- Closes the electronics end of a robot arm's joint against paint mist and wiping.
- Datum: end face of the Ø112 joint housing, z outward.
- End plate: Ø106, from z 0 to 6. An O-ring in its rim, 2.5 mm cord centred on z 3, stands out to Ø108.2.
- The plate has three M4 threads on Ø97, at 0°, 120° and 240°. They take M4 x 12 cap screws, each with a bought sealing washer, Ø7.5 and 1 mm thick, under its head.
- A Ø84 circuit board has its top face at z 32.6 and needs 25 mm above it for plugs.
- Two 7 mm cables leave on the axis, where they only twist, through a bought grommet for a 22 mm hole.
- A neighbouring arm cover leaves a Ø122 space.
- No load but knocks. Two per robot: 200 a year.

This is a deep cup with three long screw wells inside. At 200 a year a mould is hard to justify, so it is sintered in PA12, which needs no draft and forms the wells directly.

The shell matches the housing's Ø112 and is 2.4 mm thick. Its Ø107.2 bore squeezes the O-ring by 0.5 mm, a fifth of the cord, and a chamfered mouth leads it over the ring. The end is at z 63, which leaves 28 mm above the board.

Three Ø12 posts stand on the end plate and set the cover's height. The rim stops 0.3 mm short of the housing, so the posts always seat first. They clear the board's edge by 0.5 mm. Each has an Ø8 well down to a 6 mm floor, so short M4 screws clamp solid plastic near the plate instead of pulling on the thin end wall. The wells are open to the mist, so the screws must not go in without their sealing washers, which close the holes in the floors.

The 22 mm cable hole is in the middle of that wall.

CAD program (FreeCAD, mm):

```python
"""Joint cover. The housing's end face, z 0 in the brief, is at z = 100 here."""

import math
import FreeCAD as App
import Part
from FreeCAD import Vector

JOINT_D = 112
JOINT_Z = (37, 100)
JOINT_END = 163
END_PLATE_T = 6
COVER_PCD = 97
COVER_WALL = 2.4
COVER_FLOOR = 6
GLAND_HOLE = 22
CLEARANCE = {3: 3.4, 4: 4.5, 5: 5.5, 6: 6.6, 8: 9, 12: 13.5}
HEAD_D = {3: 5.5, 4: 7, 5: 8.5, 6: 10, 8: 13, 12: 18}


def polar(r, angle):
    return (r * math.cos(math.radians(angle)), r * math.sin(math.radians(angle)))


def bolt_circle(d, count, start=0):
    return [polar(d / 2, start + 360 * k / count) for k in range(count)]


def cylinders(points, d, bottom, top):
    return [Part.makeCylinder(d / 2, top - bottom, Vector(x, y, bottom)) for x, y in points]


COVER_SCREWS = bolt_circle(COVER_PCD, 3)

r, z0, plate_top, wall = JOINT_D / 2, JOINT_Z[1], JOINT_Z[1] + END_PLATE_T, COVER_WALL

# The outer and inner corner arcs share a centre
corner = Vector(r - 6, 0, JOINT_END - 6)
diagonal = Vector(math.sqrt(0.5), 0, math.sqrt(0.5))
outer_start = corner + Vector(6, 0, 0)
outer_end = corner + Vector(0, 0, 6)
inner_start = corner + Vector(0, 0, 6 - wall)
inner_end = corner + Vector(6 - wall, 0, 0)

section = Part.Wire([
    *Part.makePolygon([
        inner_end,
        Vector(r - wall, 0, z0 + 1.1),
        Vector(r - wall + 0.8, 0, z0 + 0.3),
        Vector(r, 0, z0 + 0.3),
        outer_start,
    ]).Edges,
    Part.Arc(outer_start, corner + diagonal * 6, outer_end).toShape(),
    *Part.makePolygon([
        outer_end,
        Vector(0, 0, JOINT_END),
        Vector(0, 0, JOINT_END - wall),
        inner_start,
    ]).Edges,
    Part.Arc(inner_start, corner + diagonal * (6 - wall), inner_end).toShape(),
])
cover = Part.Face(section).revolve(Vector(0, 0, 0), Vector(0, 0, 1), 360)

bosses = cylinders(COVER_SCREWS, 12, plate_top, JOINT_END - wall + 0.5)
cover = cover.multiFuse(bosses).removeSplitter()

holes = cylinders(COVER_SCREWS, CLEARANCE[4], plate_top, JOINT_END)
holes += cylinders(COVER_SCREWS, HEAD_D[4] + 1, plate_top + COVER_FLOOR, JOINT_END)
holes += cylinders([(0, 0)], GLAND_HOLE, JOINT_END - wall, JOINT_END)
for hole in holes:
    cover = cover.cut(hole)

result = cover.removeSplitter()
Part.show(result)
```
